We need the piston of a hand pump in a hydraulic jack, pushed and pulled by a lever through an 8 mm pin. It runs in a 10 mm bore, which flares over its top 2 mm and narrows to 9.8 mm over its last 1 mm. At the bottom of its 18 mm stroke it lands on the bore's floor, 58.5 mm below the pin's axis, with the barrel's top 11 mm below that axis. The pin passes through two cheeks 12.5 mm apart, which swing 52 degrees round it, and the lever between them comes within 12.5 mm of the pin's axis. The oil is at 69 MPa, so each working stroke takes 5.4 kN, some 150,000 times in the jack's life. The links that hold the lever down lean up to 4.4 degrees, so at the top of the stroke they also push the pin sideways, with up to 0.4 kN. It must seal, and road dirt will reach its upper end. Quantity: 50,000 a year.

A thin rod with a broad eye would waste bar, so at this volume I head it cold from C45 wire. It is then grooved, drilled, hardened to 45 HRC and ground to 9.96 mm, because it slides under dirt and pressure.

The eye is 20 mm wide and high, with flats 12 mm apart to fit between the cheeks. Its corners are cut off 4 mm, so nothing reaches further than 11.7 mm from the pin and the lever clears it. Beside the 8.3 mm hole, 5.85 mm of steel is left at mid-thickness. The pin bears at 5,444 / (8 × 12) = 57 MPa.

Near the foot, a groove 4 mm wide holds an O-ring and a back-up ring. Its 6.7 mm core takes at most 5,444 / 35.3 = 154 MPa from the thrust. The side load bends the plunger most where it enters the bore. At the top of the stroke the pin stands 11 + 18 + 2 = 31 mm above that point, so the side load bends it with 400 × 31 / 97 = 128 MPa, and the thrust adds 5,444 / 77.9 = 70 MPa, which makes 198 MPa. The foot bears on the bore's wall 26 mm below that point, with 400 × 31 / 26 = 477 N. At the groove's upper end, 7.5 mm above the foot's bearing edge, this bends the core with 477 × 7.5 / 29.5 = 121 MPa. So the core is the weakest section, with up to 154 + 121 = 275 MPa. At 45 HRC the steel yields above 1,000 MPa, so 275 MPa is safe. The foot has a 1.5 mm long chamfer to enter the bore and clear its bottom corner.

The model, in FreeCAD:

```python
"""Plunger. Its foot is at z = 0 and the pin's axis at z = 58.5.

BARREL_Z and PIN_Z count from the jack's underside, with the plunger at the bottom of its stroke.
"""

import FreeCAD as App
import Part
from FreeCAD import Vector

PLUNGER_D = 10
BARREL_Z = 33.5
BARREL_FLOOR = 3
PLUNGER_GLAND = (6.7, 5, 9)
PIN_HOLE = 8.3
PIN_Z = 95
PLUNGER_Z, PLUNGER_PLAY, PLUNGER_CHAMFER = BARREL_Z + BARREL_FLOOR, 0.04, 1.5
PLUNGER_HEAD_D, PLUNGER_HEAD_AF, PLUNGER_HEAD_CHAMFER = 20, 12, 4  # the eye is as high as it is wide, with two flats to fit between the cheeks
PLUNGER_L = PIN_Z + PLUNGER_HEAD_D / 2 - PLUNGER_Z


def section(*points):
    """Half the section of a round piece, from (diameter, z) points."""
    corners = [Vector(d / 2, 0, z) for d, z in points]
    return Part.Face(Part.makePolygon(corners + corners[:1]))


d, c, head, corner = PLUNGER_D - PLUNGER_PLAY, PLUNGER_CHAMFER, PLUNGER_HEAD_D, PLUNGER_HEAD_CHAMFER
neck = PLUNGER_L - head
gland_d, gland_start, gland_end = PLUNGER_GLAND

plunger = section(
    (0, 0),
    (d - c, 0),
    (d, c),
    (d, gland_start),
    (gland_d, gland_start),
    (gland_d, gland_end),
    (d, gland_end),
    (d, neck - c),
    (head - 2 * corner, neck),
    (head, neck + corner),
    (head, PLUNGER_L - corner),
    (head - 2 * corner, PLUNGER_L),
    (0, PLUNGER_L),
).revolve(Vector(0, 0, 0), Vector(0, 0, 1), 360)

flats = Part.makeBox(PLUNGER_HEAD_AF, 2 * head, PLUNGER_L, Vector(-PLUNGER_HEAD_AF / 2, -head, 0))
pin_hole = Part.makeCylinder(PIN_HOLE / 2, 2 * d, Vector(-d, 0, PIN_Z - PLUNGER_Z), Vector(1, 0, 0))
plunger = plunger.common(flats).cut(pin_hole).removeSplitter()

result = plunger
Part.show(result)
```
